Behind a sea-recovered target's belly fairing, this part holds a rescue float, stowed and blown up; 60 a year. Measured aft from the fairing's rear edge and down from the exhaust's axis, the fairing's inside is 148 mm wide and reaches 218 mm down, with M5 screws 11 mm ahead of its edge, at the keel and each side 125 mm down, while the body above tapers from 68 to 55 mm radius at its end, 80 mm aft, and an 80 mm exhaust pipe, lagged up to 70 mm, ends at 84 mm. The bag's 36 mm neck points aft and 35° up through a point at 60 mm, 150 mm down, and pulls with 135 N; gas enters from ahead by an M5 fitting 182 mm down. A tail cap with a 149 mm rim butts at 130 mm, centred 134.5 mm down, on M2.5 nylon screws at 75°, 180° and 285° from its top, 6 mm inside its rim, that the filling bag breaks.

One piece has to join an odd-shaped fairing to a round cap and hold a slanting gas nozzle. Moulding that would take several slides; printed in PA12 it needs no tool, and it is sealed and painted afterwards.

The shell has 3 mm walls and a 4 mm front floor. A lip runs 22 mm into the fairing with 0.3 mm of play and carries the three M5 inserts.

The nozzle is 35.8 mm across, to be bonded in the bag's neck, and solid but for an 8 mm gas bore. It therefore stays stiff, and gas can reach only the bag. The bore meets the M5 fitting's insert in the floor.

Three lugs reach 12 mm into the cap and hold M2.5 inserts, so spent nylon screws can be replaced without wearing the plastic. From 70 mm aft, everything higher than 95 mm below the axis is cut away. That keeps the nylon there 55 mm from the exhaust pipe's underside. But it also leaves the housing without a roof there: uncovered, the folded bag would lie bare beside the jet, through an opening 60 mm long and up to 141 mm wide. A fixed roof would stand in the filling bag's way, so a flap of aluminised glass cloth, 180 mm wide and 170 mm long, covers the bag. Once the bag's neck is bonded, the flap's first 20 mm are bonded to the floor above the nozzle with high-temperature silicone. The next 130 mm reach back and up to the cap's roof, and the last 20 mm are tucked inside the cap; the sides are tucked at least 17 mm inside the walls. A 5 mm spot of the same silicone at each wall and under the cap's roof keeps the flap there in flight. Each spot lets go at about 40 N (20 mm² at 2 MPa), a nylon screw at some 135 N (3.4 mm² at 40 MPa), so the bag that breaks the screws also lifts the flap. The flap is cut from flat cloth and isn't in the model, which shows the housing alone.

The model, in build123d:

```python
"""Float housing.

x points to starboard, y forward, and z up from the exhaust's axis. A station counts aft from the target's nose (y = -station);
the belly fairing's rear edge is at station 3540.
"""

import math
from functools import cache
from build123d import *

BODY_R, SKIN = 178, 3
PLAY = 0.2
SEAM = 0.5  # the gap between the fairing and the housing
NOSE_JOINT = 1345
SPUN_CORNER = 6
REAR_JOINT = 2695
TAPER_START, TAPER_R, TAPER_ANGLE, BODY_END, EXHAUST_R = 2745, 1800, 9.7, 3620, 42
BELLY_ROWS = [(2000, 72, -270, -187, 42, 22), (2060, 86, -285, -176, 52, 22), (2230, 100, -288, -120, 68, 22), (2460, 108, -280, -90, 82, 22),
              (2695, 110, -271, -80, 90, 22), (3000, 102, -255, -60, 90, 24), (3290, 85, -237, -25, 80, 36), (3420, 80, -229, -22, 76, 48),
              (3540, 77, -221, -34, 74, 60), (3670, 75, -209, -56, 73, 72)]
BELLY_JOINTS, BELLY_WALL = (2000, 2230, 2695, 3290, 3540, 3670), 3
HOUSING_LAP, HOUSING_SCREW_HEIGHT, HOUSING_STEP = 22, -125, (3610, -95)
HOUSING_PLAY = 0.3
HOUSING_FLOOR = 4
INSERT_LENGTH = 8
GAS_PORT_HEIGHT = -182
GAS_WAY = (8, 70)
FLOAT_FOOT = (3600, -150)
FLOAT_RISE = 35
NECK_R = 18
BAG_NECK = (-12, 14)
TAIL_CONE_LENGTH, TAIL_CONE_TIP, TAIL_CONE_SLOPES, TAIL_CONE_SHEET, TAIL_CONE_LAP = 280, 13, (17, 9), 1.5, 20
STOWED_HEIGHT, LUG_ANGLES, LUG_ARC = -134.5, (75, 180, 285), 16  # the stowed cone's axis, and the housing's lugs round it
LUG_BORE_R, LUG_ROOT, LUG_REACH = 65, 20, 12
SHEAR_INSERT = (3.5, 4)
HIGH = (Align.CENTER, Align.CENTER, Align.MAX)


def sin(degrees):
    return math.sin(math.radians(degrees))


def cos(degrees):
    return math.cos(math.radians(degrees))


def rear_slope(station):
    return min(math.degrees(math.asin(max(station - TAPER_START, 0) / TAPER_R)), TAPER_ANGLE)


def rear_r(station):
    slope = rear_slope(station)
    return BODY_R - TAPER_R * (1 - cos(slope)) - max(station - TAPER_START - TAPER_R * sin(slope), 0) * sin(slope) / cos(slope)


def belly_row(station):
    """The belly's sizes at any station, on a smooth curve through the rows."""
    k = min(max(sum(row[0] <= station for row in BELLY_ROWS) - 1, 0), len(BELLY_ROWS) - 2)
    before, a, b, after = (BELLY_ROWS[min(max(k + step, 0), len(BELLY_ROWS) - 1)] for step in (-1, 0, 1, 2))
    run = b[0] - a[0]
    t = (station - a[0]) / run
    return [(1 + 2 * t) * (1 - t) ** 2 * a[i] + t * t * (3 - 2 * t) * b[i] + t * (1 - t) ** 2 * run * (b[i] - before[i]) / (b[0] - before[0])
            - t * t * (1 - t) * run * (after[i] - a[i]) / (after[0] - a[0]) for i in range(1, 6)]


def bores(places, d, depth):
    """Holes to a depth below each place, starting just outside it."""
    return [Solid.make_cylinder(d / 2, depth + 2, Plane(place * Pos(0, 0, -depth))) for place in places]


def outboard(x, station, z=0.0):
    """A place whose z points to starboard; inboard() points it to port."""
    return Location((x, -station, z), (0, 90, 0))


def inboard(x, station, z=0.0):
    return Location((x, -station, z), (0, -90, 0))


def facing(x, station, z, way):
    """A place whose z points forward (1) or aft (-1)."""
    return Location((x, -station, z), (-90 * way, 0, 0))


REAR_AT = Pos(0, -BODY_END, 0) * Rot(-90, 0, 0)
FLOAT_AT = Pos(0, -FLOAT_FOOT[0], FLOAT_FOOT[1]) * Rot(90 - FLOAT_RISE, 0, 0)
TAIL_CONE_RIM = TAIL_CONE_LENGTH + TAIL_CONE_SHEET * sin(TAIL_CONE_SLOPES[1])  # its inner edge, which butts on the housing
STOWED_CONE_AT = facing(0, BELLY_JOINTS[5] + TAIL_CONE_RIM, STOWED_HEIGHT, 1)
GAS_PORT_AT = facing(0, BELLY_JOINTS[4] + SEAM / 2, GAS_PORT_HEIGHT, 1)
HOUSING_SCREW_STATION = BELLY_JOINTS[4] - HOUSING_LAP / 2


def rear_wall(depth):
    """The rear body's profile as (radius, z), depth under its outside, from the exhaust hole to the front rim."""
    corner = SPUN_CORNER + SKIN
    centre = Vector(rear_r(BODY_END - corner) - corner / cos(TAPER_ANGLE), corner)
    axis = Vector(BODY_R - TAPER_R, BODY_END - TAPER_START)
    lip = [centre + Vector(cos(a), -sin(a)) * (corner - depth) for a in (90, 50, TAPER_ANGLE)]
    taper = [axis + Vector(cos(a), -sin(a)) * (TAPER_R - depth) for a in (TAPER_ANGLE, TAPER_ANGLE / 2, 0)]
    return [Edge.make_line((EXHAUST_R, depth), lip[0]), Edge.make_three_point_arc(*lip), Edge.make_line(lip[2], taper[0]), Edge.make_three_point_arc(*taper),
            Edge.make_line(taper[2], (BODY_R - depth, BODY_END - REAR_JOINT))]


def belly_section(station, inset=0.0):
    half, bottom, top, lower, upper = belly_row(station)
    edges, ends = [], []
    for side, z, r, start in ((1, top - upper, upper, 0), (1, bottom + lower, lower, 90), (-1, bottom + lower, lower, 180), (-1, top - upper, upper, 270)):
        arc = [Vector(side * (half - r) + (r - inset) * sin(start + step), -station, z + (r - inset) * cos(start + step)) for step in (0, 45, 90)]
        edges.append(Edge.make_three_point_arc(*arc))
        ends.append((arc[0], arc[2]))
    lines = [Edge.make_line(ends[k][1], ends[(k + 1) % 4][0]) for k in range(4)]
    return Wire([edge for pair in zip(edges, lines) for edge in pair])


def belly_body(start, end, inset=0.0):
    return Solid.make_loft([belly_section(start + (end - start) * k / 5, inset) for k in range(6)])


@cache
def body_room():
    """The body, with the play that the belly pieces keep from it."""
    outside = rear_wall(-PLAY)
    front = Vector(BODY_R + PLAY, BODY_END - NOSE_JOINT)
    corners = [outside[-1] @ 0, front, Vector(0, front.Y), Vector(0, -PLAY), outside[0] @ 1]
    face = Face(Wire([*outside[1:-1], *(Edge.make_line(a, b) for a, b in zip(corners, corners[1:]))]))
    return REAR_AT * Solid.revolve(Plane.XZ * face, 360, Axis.Z).rotate(Axis.Z, -90)


def housing_inserts():
    half, bottom = belly_row(BELLY_JOINTS[4] + SEAM / 2)[:2]
    inset = BELLY_WALL + HOUSING_PLAY
    return [outboard(half - inset, HOUSING_SCREW_STATION, HOUSING_SCREW_HEIGHT), inboard(inset - half, HOUSING_SCREW_STATION, HOUSING_SCREW_HEIGHT),
            Location((0, -HOUSING_SCREW_STATION, bottom + inset), (180, 0, 0))]


def shear_screw_holes(depth):
    """Places round the tail cone's rim, depth under its outside."""
    p = tail_cone_wall(depth)[-1] @ (1 - LUG_REACH / 2 / TAIL_CONE_LAP)
    return [Rot(0, 0, angle - 90) * Pos(p.X, 0, p.Y) * Rot(0, 90 + TAIL_CONE_SLOPES[1], 0) for angle in LUG_ANGLES]


def lug_inserts():
    return [STOWED_CONE_AT * at for at in shear_screw_holes(TAIL_CONE_SHEET + HOUSING_PLAY)]


def cone_lugs():
    """They reach into the stowed cone and take its nylon screws, which the filling bag shears."""
    lap, rim = tail_cone_wall(TAIL_CONE_SHEET + HOUSING_PLAY)[-1], TAIL_CONE_RIM
    heel, tip = ((lap @ ((z - (lap @ 0).Y) / TAIL_CONE_LAP)).X for z in (rim, rim - LUG_REACH))
    root = BELLY_ROWS[-1][1] + 2 * BELLY_WALL
    outline = Face(Wire.make_polygon([(r, 0, z) for r, z in ((LUG_BORE_R, rim - LUG_REACH), (tip, rim - LUG_REACH), (heel, rim), (root, rim),
                                                             (root, rim + LUG_ROOT), (LUG_BORE_R, rim + LUG_ROOT))]))
    with BuildPart() as lugs:
        add([STOWED_CONE_AT * Rot(0, 0, angle - 90 - LUG_ARC / 2) * Solid.revolve(outline, LUG_ARC, Axis.Z) for angle in LUG_ANGLES])
        add(belly_body(BELLY_JOINTS[5] - 2 * LUG_ROOT, BELLY_JOINTS[5] + 2 * LUG_REACH, BELLY_WALL / 3), mode=Mode.INTERSECT)
    return lugs.part


def tail_cone_wall(depth):
    """The tail cone's profile as (radius, z), depth under its outside, from the hole in its tip to its rim."""
    flat, corner, (steep, gentle) = 4, TAIL_CONE_TIP - 4, TAIL_CONE_SLOPES
    big = (TAIL_CONE_LENGTH - TAIL_CONE_LAP - corner + corner * sin(steep)) / (sin(steep) - sin(gentle))
    centre = Vector(flat, corner) - Vector(cos(steep), -sin(steep)) * (big - corner)
    tip = [Vector(flat, corner) + Vector(cos(a), -sin(a)) * (corner - depth) for a in (90, 55, steep)]
    ogive = [centre + Vector(cos(a), -sin(a)) * (big - depth) for a in (steep, (steep + gentle) / 2, gentle)]
    return [Edge.make_line((2.5, depth), tip[0]), Edge.make_three_point_arc(*tip), Edge.make_three_point_arc(*ogive),
            Edge.make_line(ogive[2], ogive[2] + Vector(sin(gentle), cos(gentle)) * (TAIL_CONE_LAP / cos(gentle)))]


start, end = BELLY_JOINTS[4] + SEAM / 2, BELLY_JOINTS[5]
with BuildPart() as nozzle:
    with Locations(FLOAT_AT * Pos(0, 0, BAG_NECK[1])):
        Cylinder(NECK_R - 0.1, 100, align=HIGH)
    with Locations((0, -start - 1, FLOAT_FOOT[1])):
        Box(100, 100, 200, align=(Align.CENTER, Align.MIN, Align.CENTER), mode=Mode.SUBTRACT)
with BuildPart() as housing:
    add(belly_body(start, end))
    add(belly_body(start + HOUSING_FLOOR, end + 1, BELLY_WALL), mode=Mode.SUBTRACT)
    extrude(Face(belly_section(start, BELLY_WALL + HOUSING_PLAY)), amount=HOUSING_LAP, dir=(0, 1, 0))
    extrude(Face(belly_section(start, 2 * BELLY_WALL + HOUSING_PLAY)), amount=HOUSING_LAP + 1, dir=(0, 1, 0), mode=Mode.SUBTRACT)
    with Locations(*[at * Pos(0, 0, -2) for at in housing_inserts()]):
        Cylinder(7, INSERT_LENGTH, align=HIGH)
    with Locations((0, -start, -rear_r(start - HOUSING_LAP) - 2)):
        Box(BODY_R, 2 * HOUSING_LAP, 60, align=(Align.CENTER, Align.MIN, Align.MIN), mode=Mode.SUBTRACT)
    add(body_room(), mode=Mode.SUBTRACT)
    with Locations((0, -HOUSING_STEP[0], HOUSING_STEP[1])):  # a flap of aluminised glass cloth, not modelled, covers the bag here
        Box(BODY_R, 100, 100, align=(Align.CENTER, Align.MAX, Align.MIN), mode=Mode.SUBTRACT)
    add(nozzle.part)
    add(bores([FLOAT_AT * Pos(0, 0, BAG_NECK[1])], *GAS_WAY), mode=Mode.SUBTRACT)
    add(bores([*housing_inserts(), GAS_PORT_AT], 6, 2 * INSERT_LENGTH), mode=Mode.SUBTRACT)
    add(cone_lugs())
    add(bores(lug_inserts(), SHEAR_INSERT[0], 2 * SHEAR_INSERT[1]), mode=Mode.SUBTRACT)

result = housing.part
```
